Stones and clods ride round on the last road wheel of our robot and end up in the drive sprocket. A round peg above that wheel knocks them off; you're designing the piece that holds the peg.

Measure from the wheel's centre. The peg's axis is 6 mm forward and 106 mm up. The peg is 20 mm across and 56 mm long, points inward toward the hull, and has an M8 thread in its outer end. The support is an upright steel plate with two M6 threads, 54 and 76 mm forward and both 189 mm up. The peg's outer end is level with the plate's outer face. An actuator's eye, 40 mm across, sits 75 mm forward and 114 mm up, just outside that face; stay clear of it.

A trapped stone can push the peg with 600 N, halfway along. One on each side of the robot, 60 a year.

The peg overhangs, so the load mostly bends and twists this piece out of its plane. At 600 N and 31 mm from its middle that is 19 N m. I use 6 mm S355 plate, laser cut.

The outline is a triangle with rounded corners: wide across the two M6 screws, narrowing to 22 mm round the peg. The weakest section is across the peg's hole, with 13 mm of metal left: 18,600 / (13 × 6² / 6) = 240 MPa, below the steel's 355.

Its front edge runs straight from the upper screws down to the peg and passes about 17 mm from the actuator's eye. The holes are plain, 6.6 mm for the two screws and 9 mm for the peg's M8. With no countersinks or bends, the same piece turns over to serve the other side of the robot.

CAD program (FreeCAD, mm):

```python
"""Scraper finger. x runs aft and y up, and the wheel's centre lies at (500, 78); z runs through the plate."""

import FreeCAD as App
import Part
from FreeCAD import Vector
from math import acos, atan2, cos, dist, pi, sin

CLEAR = {3: 3.4, 4: 4.5, 5: 5.5, 6: 6.6, 8: 9, 10: 11}
SCRAPER_T = 6
SCRAPER_TIP = (494, 184)
SCRAPER_SCREWS = [(424, 267), (446, 267)]


def chain(spans):
    """A face from three-point arcs, joined by straight lines."""
    edges = []
    for span, after in zip(spans, spans[1:] + spans[:1]):
        edges.append(Part.Arc(*span).toShape())
        edges.append(Part.LineSegment(span[-1], after[0]).toShape())
    return Part.Face(Part.Wire(edges))


def wraps(circles):
    """For a taut band anticlockwise round circles (x, y, r): the angles at which it meets and leaves each."""
    normals = [atan2(b[1] - a[1], b[0] - a[0]) - acos((a[2] - b[2]) / dist(a[:2], b[:2])) for a, b in zip(circles, circles[1:] + circles[:1])]
    return [(a, a + (b - a) % (2 * pi)) for a, b in zip(normals[-1:] + normals[:-1], normals)]


def lobes(*circles):
    """The outline of that band."""
    return chain([[Vector(x + r * cos(a), y + r * sin(a), 0) for a in (a0, (a0 + a1) / 2, a1)] for (x, y, r), (a0, a1) in zip(circles, wraps(circles))])


def drill(shape, d, spots, depth):
    return shape.cut([Part.makeCylinder(d / 2, depth, Vector(x, y, 0)) for x, y in spots])


finger = lobes((*SCRAPER_SCREWS[0], 10), (*SCRAPER_TIP, 11), (*SCRAPER_SCREWS[1], 10)).extrude(Vector(0, 0, SCRAPER_T))
finger = drill(finger, CLEAR[6], SCRAPER_SCREWS, SCRAPER_T)
finger = drill(finger, CLEAR[8], [SCRAPER_TIP], SCRAPER_T)

result = finger
Part.show(result)
```
